The sweeping roller of a floor sweeper hangs between two 5 mm steel arms, which rise and fall together about a 20 mm shaft. This part surrounds the shaft and makes the arms one unit. Measured from the machine's middle, the arms' inner faces are at 193 mm on each side, with 27.2 mm holes; the chassis plates' inner faces are at 226 mm, each with a 1.5 mm bush flange and a 2 mm pack of shims against it. An actuator turns the shaft from outside with up to 74 N m, over 23 degrees, and two 8 mm spring pins at 120 mm on each side pass that torque on. Dust and litter strike it. 300 are needed yearly.

The torque enters by the pins and leaves by both arms, so a closed round section suits best. Seamless tube of the 3/4 inch pipe size, 26.9 × 3.2 mm, has a 20.5 mm bore that slips over the 20 mm shaft without boring, and its outside fits the arms' holes. It must be ordered cold drawn, to 26.9 ± 0.15 mm outside and 20.5 ± 0.2 mm inside. Ordinary hot-finished pipe won't surely fit: it may be 0.5 mm over size outside, so 27.4 mm in a 27.2 mm hole, and a wall 0.4 mm too thick leaves a bore of only 19.7 mm.

S235 pipe welds to the arms. Twisted by 74 N m it sees 74,000 / 2,530 = 29 MPa. If one pin took everything, its hole edges would carry 74,000 / 23.7 / (8 × 3.2) = 122 MPa, still well below yield.

It is sawn to 445 mm, which just fills the space between the shim packs; thinner or thicker shims then take up the weldment's error. The two 8 mm cross holes are drilled after welding, so that the arms' welds cannot shift them out of line.

CAD program (FreeCAD, mm):

```python
"""Swing tube."""

import FreeCAD as App
import Part
from FreeCAD import Vector

PLATE_Y = 226  # inner face of the chassis' side plates
SHIM_T = 2
SLEEVE_D = 26.9
SLEEVE_WALL = 3.2
BUSH_FLANGE = 1.5
CROSS_PIN_D = 8
SIDES = -1, 1  # left, right
RIGHT = Vector(0, 1, 0)


def round_bar(d, z0, z1):
    return Part.makeCylinder(d / 2, z1 - z0, Vector(0, 0, z0))


def pin_hole(d, z):
    return Part.makeCylinder(d / 2, SLEEVE_D + 2, Vector(0, -SLEEVE_D / 2 - 1, z), RIGHT)


TUBE_END = PLATE_Y - BUSH_FLANGE - SHIM_T

pipe = round_bar(SLEEVE_D, -TUBE_END, TUBE_END)
pipe = pipe.cut(round_bar(SLEEVE_D - 2 * SLEEVE_WALL, -TUBE_END, TUBE_END))
for s in SIDES:
    pipe = pipe.cut(pin_hole(CROSS_PIN_D, s * 120))

result = pipe
Part.show(result)
```
